- One of two mirrored folding grips on a camping pot, 50,000 a year of this hand.
- Datum: centre of the pot's underside, z up, the hinge side facing −y.
- Pot wall: 45.0 mm radius. Folded, the handle rests on it and stays within 55 mm of the pot's axis.
- Hinge: an upright channel about x = −15.5, y = −44.2, from z = 86.3 to 141.3. It has room for a 3.6 mm round, is closed behind by the wall, and open only at top and bottom. Its bracket is open behind until it is welded to the pot, and the handle goes in before that.
- Opened, it meets its mirrored partner flat on the plane x = 0.
- Finger space when open: 75 mm tall, 25 mm deep.
- Load: 10 N upward at the grip, or 20 N if the partner carries nothing. No lasting bend.
- It must stay at any angle unaided, and swing with at most 5 N at the grip.
- Exposed to flame, soot and grease.

A channel open only at its ends suits a wire loop whose two tips sit in it from above and below. I take 3.3 mm wire, which leaves 0.3 mm of play. Each tip reaches 23.5 mm in, and they face each other across 8 mm. The loop is laid into the bracket from behind, and a jig springs its tips into line until the bracket is welded to the pot. It can't go in afterwards: the tips would have to spring from 2 mm to 55 mm apart, which bends the wire for good.

The arms leave at z = 144.5 and 85.3. The lower one slopes out to a run at z = 55, so there are 86 mm between top arm and run. The grip stands 48 mm from the hinge. The loop bows round the wall, then runs flat, so the same stretch rests on the pot folded and on its partner open.

To hold any angle, the bends at the channel are made 3° too far and the grip's corners 4°, so the tips rub; I estimate 1.3 to 4.5 N at the grip. That keeps the wire at up to about 360 MPa. The worst lift adds 20 × 48 / 3.53 = 272 MPa, so it must be hard 301 with 700 MPa yield. A CNC bender makes it in one run.

The model, in OpenSCAD:

```openscad
// Left handle, drawn as it sits sprung in its channel; to make it, add each corner's preset, in degrees, to its bend.

$fn = 96;
BEND_STEPS = 24;  // facets along each bend

SHEET = 0.61;  // the pot's wall
WIRE_PLAY = 0.3;  // on the diameter, of the wires in their welded channels
HANDLE_PRESET = 3;  // at both ends of a handle
GRIP_PRESET = 4;  // at both corners of its grip, which keeps the loop shut on the channel; it swings with 1.3 to 4.5 N
BORE_R = 44.4;
CUP_R = BORE_R + SHEET;
BRACKET_Z = 113.8;
HINGE_X = 15.5;
WIRE = 3.3;
BEND_R = 3.5;
HEEL_R = 6;
END_GAP = 8;  // the wire's ends face each other inside the channel; free, the presets bring them to 2 mm apart
END_CHAMFER = 0.3;
LOOP_R = CUP_R + WIRE / 2;
HINGE_R = LOOP_R + WIRE_PLAY / 2;
HINGE = asin(HINGE_X / HINGE_R);
COCK = WIRE_PLAY / 2 / HINGE_R * 180 / PI;
HEEL = 47;
STEP = 75.5;
GRIP = 80;
LEAVE = HINGE + acos((LOOP_R - HINGE_X + WIRE / 2) / HINGE_R);
// radii that take the loop round the wall
ARM_BOW = 34;
RUN_BOW = 20;
BRACE_BOW = 90;
ARM_Z = 144.5;
STEP_Z = 66;
STEP_H = 5;
RUN_Z = 55;
BRACE_Z = 85.3;

function around(radius, angle, z = 0) = [radius * sin(angle), -radius * cos(angle), z];

function unit(v) = v / norm(v);

// Corners of the centre line with their radii and presets, from the upper end round to the lower; side 1 is the right handle.
function handle_corners(side) = [
    for (c = [  // place, where its straight runs level with the wall, height, radius of the bend, preset
        [HINGE + COCK, HINGE, BRACKET_Z + END_GAP / 2, 0, 0],
        [HINGE - COCK, HINGE, ARM_Z, BEND_R, HANDLE_PRESET],
        [(HINGE + LEAVE) / 2, LEAVE, ARM_Z, ARM_BOW, 0],
        [GRIP, LEAVE, ARM_Z, BEND_R, GRIP_PRESET],
        [GRIP, LEAVE, STEP_Z, BEND_R, 0],
        [STEP, LEAVE, STEP_Z - STEP_H, BEND_R, 0],
        [STEP, LEAVE, RUN_Z, BEND_R, GRIP_PRESET],
        [(LEAVE + HEEL) / 2, HEEL, RUN_Z, RUN_BOW, 0],
        [HEEL, HEEL, RUN_Z, HEEL_R, 0],
        [(HEEL + HINGE) / 2, HINGE, (RUN_Z + BRACE_Z) / 2, BRACE_BOW, 0],
        [HINGE - COCK, HINGE, BRACE_Z, BEND_R, HANDLE_PRESET],
        [HINGE + COCK, HINGE, BRACKET_Z - END_GAP / 2, 0, 0]
    ])
    let (touch_r = c[1] == HINGE ? HINGE_R : LOOP_R)
    [around(touch_r / cos(c[0] - c[1]), side * c[0], c[2]), c[3], c[4]]
];

// Places along a bend, each with the wire's direction there.
function bend(before, corner, after, radius) =
    let (
        way_in = unit(corner - before),
        way_out = unit(after - corner),
        angle = acos(way_in * way_out),
        inward = unit(way_out - way_in * (way_in * way_out)),
        start = corner - way_in * radius * tan(angle / 2)
    )
    [
        for (i = [0 : BEND_STEPS])
        let (a = angle * i / BEND_STEPS)
        [
            start + radius * (sin(a) * way_in + (1 - cos(a)) * inward),
            cos(a) * way_in + sin(a) * inward
        ]
    ];

// Circle of points square to the wire; aside is a direction in which the wire never runs.
function ring(at, way, radius, aside) =
    let (u = unit(cross(aside, way)), v = cross(way, u))
    [for (j = [0 : $fn - 1]) at + radius * (cos(360 * j / $fn) * u + sin(360 * j / $fn) * v)];

module wire(corners, diameter, aside) {
    points = [for (corner = corners) corner[0]];
    last = len(points) - 1;
    first_way = unit(points[1] - points[0]);
    last_way = unit(points[last] - points[last - 1]);
    r = diameter / 2;

    path = [
        [points[0] + first_way * END_CHAMFER, first_way],
        for (i = [1 : last - 1])
            each bend(points[i - 1], points[i], points[i + 1], corners[i][1]),
        [points[last] - last_way * END_CHAMFER, last_way]
    ];
    rings = [
        ring(points[0], first_way, r - END_CHAMFER, aside),
        for (p = path) ring(p[0], p[1], r, aside),
        ring(points[last], last_way, r - END_CHAMFER, aside)
    ];
    top = (len(rings) - 1) * $fn;

    polyhedron(
        points = [for (circle_points = rings) each circle_points],
        faces = [
            [for (j = [0 : $fn - 1]) j],
            for (i = [0 : len(rings) - 2], j = [0 : $fn - 1])
                let (a = i * $fn + j, b = i * $fn + (j + 1) % $fn)
                each [[a, a + $fn, b + $fn], [a, b + $fn, b]],
            [for (j = [$fn - 1 : -1 : 0]) top + j]
        ],
        convexity = 6
    );
}

wire(handle_corners(-1), WIRE, around(1, -HEEL));
```
